A short shaft joins the two cranks of a walking toy and takes its drive from a clutch between them.

- The cranks are identical nylon mouldings, one turned over to face the other. Their pins must stand exactly half a turn apart without a jig.
- Each crank has a blind hole 2.92 across and 5.6 deep, with a flat 0.96 from its axis that faces at right angles to the pin's direction. With the cranks in place the floors of the two holes must be 18.4 apart, since this sets their play against the gearbox.
- The clutch slides on between them: hole 3.1, flat 1.05 from the axis, 6.7 long.
- Torque up to 60 mN m, when the clutch slips; 60 rpm.
- Indoors, lightly greased. Yearly need: 100,000.

One flat along the whole length does three jobs: it takes the drive from the clutch, keys both cranks and times them. It faces at right angles to the crank pins' direction, so turning the second crank over puts its pin on the opposite side by itself.

The shaft is 3 mm across, 0.08 over the cranks' holes for a firm press, and the flat stands 1 mm from the axis. It is 18.4 mm long because each crank is pressed on until the shaft meets the floor of its hole. The length thus sets the play, and the press needs no gauge.

Strength is no concern: 60 / 5.3 mm³ = 11 MPa in torsion for the full round. Soft C10C wire is enough, headed in a die that forms the flat, with no turning or milling. Both ends have 0.3 mm chamfers to start the press fits, and nickel plating keeps off rust.

The model, in build123d:

```python
"""Crank shaft."""

from build123d import *

FAR = 60  # well beyond the shaft's ends
SHAFT_D = 2
ROD_D = 3
PIN_CHAMFER = 0.3
CRANK_SHAFT_D = 3
CRANK_SHAFT_L = 18.4
CRANK_SHAFT_FLAT = 1


def block(x0, x1, y0, y1, z0, z1):
    return Solid.make_box(abs(x1 - x0), abs(y1 - y0), abs(z1 - z0), Plane((min(x0, x1), min(y0, y1), min(z0, z1))))


def pin(length, d=SHAFT_D):
    with BuildPart() as wire:
        Cylinder(d / 2, length)
        chamfer(wire.edges().filter_by(GeomType.CIRCLE), PIN_CHAMFER)
    return wire.part


shape = pin(CRANK_SHAFT_L, CRANK_SHAFT_D)
grow = 0.0

result = shape & block(-ROD_D, CRANK_SHAFT_FLAT + grow, -ROD_D, ROD_D, -FAR, FAR)
```
